- Flexure for the tray of a vibrating feeder. Eight of them in two tiers guide it straight up and down; 8,000 a year.
- Moving mass 1.0 kg empty, plus 0.4 kg of parts. Wanted resonance: 47 Hz empty.
- Work: ±1.1 mm at 51.5 Hz, about a standing sag of 0.16 mm. Hard stops at ±2.3 mm.
- Datum: middle of the clamped root. The root clamp is 12 mm long, with two M3 screws 8 mm apart across the blade.
- The tray post, 10 mm across with an M4 screw through it, clamps the other end at 61 mm. Both ends stay parallel.
- Room: 18 mm wide.
- Dry room; it must not tire in years of classes.

47 Hz with 1.0 kg needs 1.0 × (2π × 47)² = 87 N/mm, or 10.9 N/mm from each blade. The clamps leave 61 − 6 − 5 = 50 mm free. A strip 14 mm wide and 0.8 mm thick gives 190,000 × 14 × 0.8³ / 50³ = 10.9 N/mm. At 0.6 mm it would have to be 33 mm wide, which the room forbids.

The stress at the root, which is clamped right across, is 3 × 190,000 × 0.8 × 1.26 / 50² = 230 MPa at work and 420 MPa at the stops. The round post grips only the middle 10 of the 14 mm, so at its rim the stress is nearer 230 × 14 / 10 = 320 MPa at work and 590 MPa at the stops. At 51.5 Hz ten million cycles pass in 54 hours, so it has to last without limit. That calls for hard-rolled 301 strip, and fatigue is still to be tested.

The blade is laser-cut flat and then tumbled, because a sharp burnt edge is where a crack would start. It runs 1 mm past the post, so the post's rim clamps on full metal. The holes lie inside the clamped ends, away from the bending.

The part in CadQuery (millimetres):

```python
"""Bounce blade. About the middle of its root."""

import cadquery as cq

CLEARANCE = {3: 3.4, 4: 4.5, 5: 5.5, 6: 6.6, 8: 9.0}

POST_D = 10
BLADE_THICK = 0.8
BLADE_WIDE = 14
BLADE_FREE = 50
ROOT_LONG = 12
ROOT_OFF, ROOT_SCREWS = (POST_D + ROOT_LONG) / 2 + BLADE_FREE, [(0, -4), (0, 4)]

blade_long = ROOT_LONG / 2 + ROOT_OFF + POST_D / 2 + 1

result = (
    cq.Workplane("XY", origin=(-ROOT_LONG / 2, 0, 0))
    .box(blade_long, BLADE_WIDE, BLADE_THICK, centered=(False, True, False))
    .edges("|Z")
    .fillet(1)
    .faces(">Z")
    .workplane(origin=(0, 0, 0))
    .pushPoints(ROOT_SCREWS)
    .hole(CLEARANCE[3])
    .faces(">Z")
    .workplane(origin=(ROOT_OFF, 0, 0))
    .hole(CLEARANCE[4])
)
```
